The thumb presses this half of a spring clip to open it by at least 10 mm at the tips, 20 mm from the pivot, with no more than 20 N. It turns on a 1.6 mm pin between two ears 7.48 mm apart, and holds a spring coil 7.9 mm across and 6.1 mm wide round that pin, whose leg pushes outwards about 13 mm behind it with 97 N mm shut and 2.5 N mm more for each degree. The opposite jaw has five teeth of 2.2 mm pitch from 8.8 mm ahead of the pin, and behind the pin a channel about 8 mm wide outside and 7 inside, whose walls end 1.5 mm below the pin's axis and, from 12 mm behind it, rise and close in to a tail 4.4 mm wide at 16 mm. The two jaws' backs lie 20 degrees apart when shut; 120,000 are needed a year, and hot solder may land on them.

An opening of 10 mm at 20 mm takes 29 degrees, so the thumb's lever has to suit the spring at that angle and a little beyond. The round pad is centred 10.8 mm behind the pin. At 35.5 degrees its rim lands on the opposite jaw's walls, with the tips 12 mm apart; the spring then gives 186 N mm, and the thumb needs 17 N. The pad is 8.2 mm across, wider than the inside of the channel below, so it stops on the walls and doesn't drop between them.

I blank the jaw from 0.46 mm DC01 strip, fold it to a channel with a cupped pad, pierce the ears and nickel-plate it. It is 7.3 mm wide at the ears, 0.09 mm clear on each side, and 6.4 mm inside, which guides the coil. The pad's turned-up rim also seats the spring's leg. The teeth are 0.9 mm high and mesh with the opposite ones.

CAD program (FreeCAD, mm):

```python
"""Moving jaw, drawn upside down, with its back at the bottom and the opposite jaw above.

The origin is on the pin's axis, x runs to the tips, and heights count from the jaw's back.
"""

import math

import FreeCAD as App
import Part
from FreeCAD import Vector

JAW_T, JAW_R, JAW_ANGLE = 0.46, 1.4, 20
PIVOT_H, EAR_R, EAR_H = 4.8, 5.2, 6.5
MOVING_HALF = 3.65
BITE_HALF = 2.9
TIP_HALF = 1.8
TEETH, TOOTH_X, TOOTH_PITCH, TOOTH_H, TOOTH_PLAY, TIP_X = 5, 8.8, 2.2, 0.9, 0.08, 20
THROAT_X = 7.3
THROAT_H = 2.6
LEVER_H = 2
PAD_X, PAD_R, PAD_BLEND_R, PAD_LIP_H = -10.8, 4.1, 1, 1.7  # round thumb pad
RIVET_HOLE_D = 1.75


def fillet_upright(solid, radius, x_min, x_max):
    """Rounds the vertical edges that lie between two x positions."""
    edges = [
        e
        for e in solid.Edges
        if abs(e.tangentAt(e.FirstParameter).z) > 0.99 and x_min < e.CenterOfMass.x < x_max
    ]
    return solid.makeFillet(radius, edges)


def fillet_bottom(solid, radius):
    """Rounds all edges of the lowest face."""
    bottom = min(solid.Faces, key=lambda f: f.CenterOfMass.z)
    return solid.makeFillet(radius, bottom.Edges)


def jaw_plan():
    """The jaw's outline seen from above, as a block with a square bottom edge."""
    side = [(PAD_X, MOVING_HALF), (EAR_R, MOVING_HALF), (TOOTH_X, BITE_HALF), (TIP_X, TIP_HALF)]
    pad = Part.makeCylinder(PAD_R, EAR_H + 1, Vector(PAD_X, 0, -PIVOT_H))
    points = [Vector(x, y, -PIVOT_H) for x, y in [(x, -y) for x, y in side] + side[::-1]]
    block = Part.Face(Part.makePolygon(points + points[:1])).extrude(Vector(0, 0, EAR_H + 1))
    block = fillet_upright(block, 2 * EAR_R, -EAR_R - 1, TOOTH_X + 1)
    block = fillet_upright(block, TIP_HALF - 0.2, TIP_X - 1, TIP_X + 1)
    block = block.fuse(pad).removeSplitter()
    return fillet_upright(block, PAD_BLEND_R, PAD_X, -EAR_R)


def tooth_line():
    """Tips and roots of the jaw's teeth, about the line that halves the jaws' angle."""
    teeth = [(TOOTH_X + i * TOOTH_PITCH / 2, (-1) ** i * TOOTH_H / 2) for i in range(2 * TEETH)]
    teeth += [(teeth[-1][0] + TOOTH_PITCH / 4, 0), (TIP_X + 1, 0)]
    a = math.radians(-JAW_ANGLE / 2)
    return [
        (
            x * math.cos(a) - (y - TOOTH_PLAY / 2) * math.sin(a),
            x * math.sin(a) + (y - TOOTH_PLAY / 2) * math.cos(a),
        )
        for x, y in teeth
    ]


def trimmed_jaw(sheet, rear):
    """Outlines the teeth, throat, ears, rivet holes, and the rear, given as (x, height)."""
    behind = [(THROAT_X, THROAT_H), (0, THROAT_H), *rear, (rear[-1][0], -1), (TIP_X + 1, -1)]
    depth = 2 * MOVING_HALF
    across = Vector(0, 1, 0)
    profile = tooth_line()[::-1] + [(x, h - PIVOT_H) for x, h in behind]
    points = [Vector(x, -depth, z) for x, z in profile]
    outline = Part.Face(Part.makePolygon(points + points[:1])).extrude(across * (2 * depth))
    ears = Part.makeCylinder(
        EAR_R, 2 * depth, Vector(0, -depth, EAR_H - EAR_R - PIVOT_H), across
    )
    rivet = Part.makeCylinder(RIVET_HOLE_D / 2, 2 * depth, Vector(0, -depth, 0), across)
    return sheet.common(outline.fuse(ears).removeSplitter().cut(rivet)).removeSplitter()


plan = jaw_plan()
top = max(plan.Faces, key=lambda f: f.CenterOfMass.z)
inside = Part.Face(top.OuterWire.makeOffset2D(-JAW_T))
hollow = fillet_bottom(inside.extrude(Vector(0, 0, -(EAR_H + 1 - JAW_T))), JAW_R - JAW_T)
sheet = fillet_bottom(plan, JAW_R).cut(hollow)

result = trimmed_jaw(sheet, [(0, LEVER_H), (PAD_X, LEVER_H), (PAD_X - PAD_R - 0.2, PAD_LIP_H)])
Part.show(result)
```
